Torque of up to 19.5 N m has to get from a worm gearbox to a feed screw's coupling. The gearbox has a hollow output shaft of 35 mm bore with a 10 mm keyway; it begins 6 mm behind the face of the mounting flange, ends 203 mm behind that face, and the space beyond is free. In front, a coupling hub 30 mm long, with a 20 mm bore and a 6 mm keyway, must stop with its near face 25.5 mm from the flange, and the coupling's spider beyond it has a 27 mm bore. The coupling doesn't hold anything lengthwise, the screw turns at up to 140 rpm, and twelve are made a year.

Since the coupling gives no hold lengthwise, the gearbox must. A collar of 42 mm stops against the front of the hollow shaft, and a circlip in a 33 mm groove holds behind it, with 0.3 mm of play so that nothing binds. The collar is 31.5 mm long, and its front face is the shoulder that stops the coupling hub.

The shaft is turned from C45, 286.5 mm long. Its front stub is 20 mm in diameter and 35 long, so it passes through the hub and ends inside the spider's bore. The rear end stands 23 mm out of the gearbox.

At the stub, 19.5 N m is 1,950 N on the key; over 22 x 2.5 mm of flank that is 35 MPa. A 70 mm key drives the 35 mm part. Both key seats are milled on one side, in line, so the fitter can see how the hub will meet the spider.

CAD program (CadQuery, mm):

```python
"""Drive shaft."""

import cadquery as cq

KEY_GRIP = 0.03
STUB_D = 20
STUB_SHOULDER = 1  # the feed screw's shoulder, out from a face that lies X_ADAPTER_L in front of the gearbox's flange
X_ADAPTER_L = 105
GEAR_Y0 = -48
GEAR_Y1 = -194
WORM_Y = (GEAR_Y0 + GEAR_Y1) / 2
HOLLOW_Y0, HOLLOW_Y1 = -6, GEAR_Y1 - 9  # the hollow shaft's ends
FEED_HUB_L = 30
FEED_JAW_L = 18
FEED_COUPLING_ROOM = 0.5  # end room, so that the coupling puts no thrust on the bearings
DRIVE_SHAFT_D, DRIVE_SHAFT_OUT, DRIVE_KEY_L = 35, 23, 70
KEY_L = 28
DRIVE_STUB_L, DRIVE_COLLAR_D, DRIVE_END_PLAY = 35, 42, 0.3
DRIVE_CLIP_T, DRIVE_GROOVE_D, DRIVE_GROOVE_W = 1.5, 33, 1.6  # circlip DIN 471
PX = (1, 0, 0)
PZ = (0, 0, 1)


def turned(profile):
    """A profile of (radius, length) corners, revolved about an axis."""
    return cq.Workplane("XZ").polyline(profile).close().revolve(360, (0, 0), (0, 1))


def keyseat(plane, length, width, depth):
    """A round-ended seat along the plane's x, sunk from the plane."""
    return cq.Workplane(plane).slot2D(length, width).extrude(-depth)


DRIVE_SHOULDER = STUB_SHOULDER + 2 * FEED_HUB_L + FEED_JAW_L + FEED_COUPLING_ROOM
DRIVE_START = DRIVE_SHOULDER - DRIVE_STUB_L

# Sizes from the stub's end. Collar and circlip hold the shaft in the gearbox's hollow shaft, which alone carries it.
flange, s, r, c = X_ADAPTER_L - DRIVE_START, STUB_D / 2, DRIVE_SHAFT_D / 2, DRIVE_COLLAR_D / 2
collar, seat_end = flange - HOLLOW_Y0, flange - HOLLOW_Y1
groove, length = seat_end + DRIVE_END_PLAY + DRIVE_CLIP_T - DRIVE_GROOVE_W, seat_end + DRIVE_SHAFT_OUT
stub = [(s - 1, 0), (s - 0.01, 1), (s - 0.01, DRIVE_STUB_L), (c - 1, DRIVE_STUB_L), (c, DRIVE_STUB_L + 1)]
seat = [(c, collar - 0.5), (c - 0.5, collar), (r - 0.01, collar), (r - 0.01, length - 2), (r - 2, length)]
# shaft, middle, length, width, depth: DIN 6885
seats = [
    (STUB_D, DRIVE_STUB_L / 2 - 1, KEY_L, 6 - KEY_GRIP, 3.5),
    (DRIVE_SHAFT_D, flange - WORM_Y, DRIVE_KEY_L, 10 - KEY_GRIP, 5),
]

shaft = turned([(0, 0), *stub, *seat, (0, length)])
shaft = shaft.cut(
    cq.Workplane("XY", origin=(0, 0, groove))
    .circle(DRIVE_COLLAR_D / 2)
    .circle(DRIVE_GROOVE_D / 2)
    .extrude(DRIVE_GROOVE_W)
)
for d, middle, seat_l, width, depth in seats:
    shaft = shaft.cut(keyseat(cq.Plane(origin=(d / 2, 0, middle), xDir=PZ, normal=PX), seat_l, width, depth))

result = shaft.faces(">Z").workplane(origin=(0, 0, length)).cskHole(3, 7, 90, depth=5)
```
